Sixty thousand caps a year are to cover the axle nuts of a robotic mower's drive wheels, keep grass out and come off with a screwdriver. The cap sits in a round recess 57.2 mm across and 7.5 mm deep; from its floor, five stiff hooks 9 mm wide rise to 4.5 mm on a 51.6 mm circle, with outward barbs 52.6 mm across whose undersides lie 2 mm up, and the axle's end stands 12 mm high. It sees sun, rain and knocks from shrubs.

The hooks are stiff, so the cap has to give. Polypropylene does that without cracking: its rim carries an inner bead 51.7 mm across, which must stretch by 0.9 mm over the barbs, 1.7%. Once home, the bead lies 0.05 mm under them, so the cap does not rattle. To strip off the mould's core, which is 52.9 mm across above the bead, it must stretch by 1.2 mm, 2.3%, and polypropylene bears that too. But were the bead's upper face square to the pull, nothing would wedge the rim open: the core would tear the bead, and the screwdriver would work against the same square catch under the barbs. So that face slopes at 45°, from 1.5 mm above the cap's foot at the bead's crest to 2.1 mm at the wall; it still lies 0.05 mm under the barbs' edges.

The rim is 56 mm across and 1.6 mm thick. The cap is 15 mm high and clears the axle's end by 1.4 mm. A wide bevel with rounded edges lets shrubs slide off. Plain polypropylene turns brittle in the sun, so the grade must be UV-stabilised.

For removal there is a slot 6 mm wide in the rim. The recess hides the lowest 7.5 mm, so the slot runs up to 9.5 mm and leaves 2 mm in view for the blade.

The model, in build123d:

```python
"""Hub cap. z counts from the wheel's inner face; the recess's floor, on which the cap stands, lies at z = 30."""

import math
from build123d import *

DRAFT = 1.0
WHEEL_WIDTH = 30
CAP_R, CAP_FACE_R, CAP_EDGE, CAP_TOP, CAP_WALL = 28, 21, 38, 45, 1.6
HOOK_R = 25.8
HOOK_Z = 32
PRY_SLOT = (6, 39.5)  # width and top of a slot for a screwdriver


def section(*points):
    """Half of a turned section, from (radius, z)."""
    return Face(Wire.make_polygon([(r, 0, z) for r, z in points]))


def grown(points, by):
    """An anticlockwise polygon with its sides moved outward, all by as much or each by its own amount."""
    points, by = [Vector(p) for p in points], by if isinstance(by, list) else [by] * len(points)
    normals = [(b - a).normalized().cross(Vector(0, 0, 1)) for a, b in zip(points, points[1:] + points[:1])]
    corner = lambda m, n, a, b: (m + n) * ((a + b) / 2 / (1 + m.dot(n))) + ((m - n) * ((a - b) / 2 / (1 - m.dot(n))) if a != b else Vector())
    return [p + corner(normals[k - 1], normals[k], by[k - 1], by[k]) for k, p in enumerate(points)]


def contour(points, corner, z, by=0.0):
    face = Face(Wire.make_polygon(level(grown(points, by), z)))
    return (face.fillet_2d(corner + by, face.vertices()) if corner else face).outer_wire()


def slab(points, corner, root, tip, by=0.0, draft=DRAFT):
    """A round-cornered polygon, grown by so much at z = root and narrowing to z = tip."""
    plane = Plane((0, 0, root), z_dir=(0, 0, math.copysign(1, tip - root)))
    prism = Solid.extrude(Face(contour(points, corner, root, by)), (0, 0, tip - root))
    return prism.draft(prism.faces().sort_by(Axis.Z)[1:-1], plane, draft) if draft else prism


def oblong(width, depth, x=0.0, y=0.0):
    return [(x + a * width / 2, y + b * depth / 2) for a, b in ((1, -1), (1, 1), (-1, 1), (-1, -1))]


def level(row, z):
    return [Vector(p.X, p.Y, z) for p in row]


def pry_slot():
    return slab(oblong(7, PRY_SLOT[0], CAP_R - 2), 0, WHEEL_WIDTH, PRY_SLOT[1], draft=3)


foot, inner, bead = WHEEL_WIDTH, CAP_R - CAP_WALL, HOOK_R + 0.05
with BuildPart() as cap:
    revolve(section((0, CAP_TOP), (CAP_FACE_R, CAP_TOP), (CAP_R - 0.15, CAP_EDGE), (CAP_R, foot), (inner + 0.3, foot), (bead, HOOK_Z - 1.1), (bead, HOOK_Z - 0.5), (inner + 0.05, HOOK_Z + 0.1),  # the bead's upper face slopes at 45°, to wedge the rim open
                    (inner - 0.05, CAP_EDGE - 0.7), (CAP_FACE_R - 0.7, CAP_TOP - CAP_WALL), (0, CAP_TOP - CAP_WALL)), Axis.Z)
    fillet(cap.edges().filter_by(GeomType.CIRCLE).filter_by(lambda edge: edge.arc_center.Z in (CAP_TOP, CAP_EDGE)), 2.5)
    add(pry_slot(), mode=Mode.SUBTRACT)

result = cap.part
```
